Datum: centreline of a groove's floor; heights upward, mm.
- Job: carries a small blade under the free end of a hand-pushed arm and guides it along the groove, through film or foil that lies across it. It must keep fingers off the edges.
- Groove: 4.2 wide at the floor. The sheet crosses at 3.2 to 4.7.
- Blade: 0.4 thick, 18.4 x 8.6, lower edge at height 1.6, back face 0.5 to one side of the centreline. Two holes of 2.1, 11 apart, at height 7.9. Its edges rise at 30 degrees from 3.5 either side of the middle.
- Arm: a recess 18.7 long and up to height 10.7, reaching 6.2 from the centreline on the side away from the blade. A screw boss 3.5 out on that side, face at 6.5, takes a 2 x 6 countersunk screw.
- Loads: 50 down, 20 along, in newtons, both ways.
- Blade and holder are replaced together at home.
- 120,000 a year.

Something must run under the sheet and press on the groove while the edges stay bare only at the sheet's level. A shoe does this: 22 mm long, 2.6 mm wide and 1.6 mm high, with 0.8 mm of room on each side. Its toes taper so that they slip under the sheet.

A stem joins the shoe to the plate above. It is at most 6.4 mm long, so it hides behind the blade's 7 mm flat and leaves both edges free. Under 50 N its 9.4 mm² section sees about 11 MPa, including the off-centre bending, which acetal carries easily. Acetal also slides well.

The plate bears on the recess's roof, and a 1.6 mm flange takes the countersunk screw. The mouth between flange and toes is about 4 mm, too low for a fingertip to enter, but its soft pad bulges in. ISO 13857 asks for 2 mm of depth behind such a gap. The edges lie only 0.6 mm behind the shoe's flank on the blade's side, and start flush with the plate's ends, so the holder alone does not keep fingers off while it is changed. Each one therefore comes in a push-on guard of PP, a piece of its own that the program draws too. It slides onto the shoe from the blade's side, with 1 mm walls under the shoe, along the blade's side and round both toes, reaching 4.6 mm up from the shoe's underside. Walls alone would leave 1.8 mm open between each toe's end and the blade, so the guard also fills the mouth over the toes, to 0.3 mm from the edges. On the flange's side the edges lie the full 2 mm deep. This leaves the screw free, and stays on whenever the holder is handled out of the groove: it is pulled off by its 8 mm tab once the holder is screwed to the arm, kept, and pushed on again before that screw is loosened. The arm's foot, at height 4.7, lets it reach no higher, but the edges rise to 4.9. So the blade's designer is asked to blunt the last 1 mm of each edge, at the blade's ends. The sharp part then starts at 4.4, which is 0.2 mm below the guard's rim. The sheet comes in at 4.7 or lower and slips down this short slope onto the sharp part.

It is injection-moulded, parted at the blade's seat. Two 2 mm studs pass through the blade and are heat-staked to 3.2 mm heads.

CAD program (CadQuery, mm):

```python
"""Blade holder, and the guard it comes in. The centreline of the groove's floor is at x = 11.5, z = 48.8, and runs along y."""

import cadquery as cq

RIB_DRAFT = 0.5
GROOVE_X = 11.5
GROOVE_Z = 48.8
FOOT_X = (4, 15, 18.8)
ROOF = 59.5
POCKET_WALL = 1.3
SHOE_W, SHOE_LONG, SHOE_H, TOE_H, STEM_LONG = 2.6, 22, 1.6, 1, (4, 6.4)
PLATE, FLANGE, FLANGE_Z, STUD_D, HEAD_D, HEAD_H = 1.8, 1.6, 53.7, 2, 3.2, 0.8
HOLDER_SCREW_X = 8
HOLDER_SCREW_D = 2
BLADE_T = 0.4
BLADE_LONG = 18.4
BLADE_FLAT = 7
BLADE_HOLES = ((-5.5, 6.3), (5.5, 6.3))
GUARD, GUARD_H, GUARD_TAB = 1, 4.6, 8  # its walls, its height from the groove's floor, and the tab to pull it by
GUARD_ROOM = 0.6  # along y; 0.3 square to the edges


def both_ends(corners):
    return corners + [(-y, z) for y, z in reversed(corners)]


def both_sides(corners):
    return [(x, -y) for x, y in corners] + corners[::-1]


PLATE_X = GROOVE_X - SHOE_W / 2


def make_blade_holder(staked=True):
    """A plate with two studs for the blade and a flange for the screw. A stem behind the edges carries the shoe, whose toes lift the sheet and cover the edges from below."""
    toe, top = SHOE_LONG / 2, GROOVE_Z + SHOE_H
    shoe = (
        cq.Workplane("YZ", origin=(PLATE_X, 0, 0))
        .polyline(both_ends([(BLADE_FLAT / 2, GROOVE_Z), (toe, GROOVE_Z + 0.2), (toe, GROOVE_Z + TOE_H), (BLADE_FLAT / 2 + 1, top)]))
        .close()
        .extrude(SHOE_W)
    )
    stem = (
        cq.Workplane("XY", origin=(0, 0, top))
        .polyline(both_sides([(PLATE_X, STEM_LONG[0] / 2), (PLATE_X + PLATE, STEM_LONG[1] / 2)]))
        .close()
        .extrude(FLANGE_Z - top)
    )
    plate = cq.Workplane("XY", origin=(PLATE_X, 0, FLANGE_Z)).box(
        PLATE, BLADE_LONG, ROOF - FLANGE_Z, centered=(False, True, False)
    )
    flange = (
        cq.Workplane("ZY", origin=(PLATE_X, 0, FLANGE_Z + FLANGE / 2))
        .rect(FLANGE, BLADE_LONG)
        .extrude(PLATE_X - FOOT_X[0] - POCKET_WALL - 0.15, taper=RIB_DRAFT)
    )
    holder = (
        shoe.union(stem)
        .union(plate)
        .union(flange)
        .copyWorkplane(cq.Workplane("YX", origin=(HOLDER_SCREW_X, 0, FLANGE_Z)))
        .pushPoints([(0, 0)])
        .cskHole(HOLDER_SCREW_D + 0.2, 2 * HOLDER_SCREW_D, 90, depth=FLANGE)
    )

    # the studs are heat-staked
    d = HEAD_D if staked else STUD_D
    studs = (
        cq.Workplane("YZ", origin=(PLATE_X + PLATE, 0, top))
        .pushPoints(BLADE_HOLES)
        .circle(STUD_D / 2)
        .extrude(BLADE_T)
    )
    heads = (
        cq.Workplane("YZ", origin=(PLATE_X + PLATE + BLADE_T, 0, top))
        .pushPoints(BLADE_HOLES)
        .circle(d / 2)
        .extrude(HEAD_H * (HEAD_D / d) ** 2)
    )
    return holder.union(studs).union(heads)


def make_guard():
    """A piece of its own, which slides onto the shoe from the blade's side and fills the mouth under the edges."""
    end, low, top = SHOE_LONG / 2 + GUARD, GROOVE_Z - GUARD, GROOVE_Z + SHOE_H
    body = (
        cq.Workplane("YZ", origin=(PLATE_X, 0, 0))
        .polyline(both_ends([(end, low), (end, GROOVE_Z + GUARD_H)]))
        .close()
        .extrude(SHOE_W + GUARD)
    )
    tab = cq.Workplane("XY", origin=(PLATE_X, 0, low)).box(
        SHOE_W + GUARD + GUARD_TAB, 2 * end, GUARD, centered=(False, True, False)
    )
    blade_room = (
        cq.Workplane("YZ", origin=(PLATE_X, 0, 0))
        .polyline(both_ends([(BLADE_FLAT / 2 + GUARD_ROOM, top), (BLADE_LONG / 2 + GUARD_ROOM, FLANGE_Z)]))
        .close()
        .extrude(SHOE_W)
    )
    return body.union(tab).cut(blade_room).cut(make_blade_holder())


guard = make_guard()  # moulded apart from the holder, and off it in the groove
result = make_blade_holder()
```
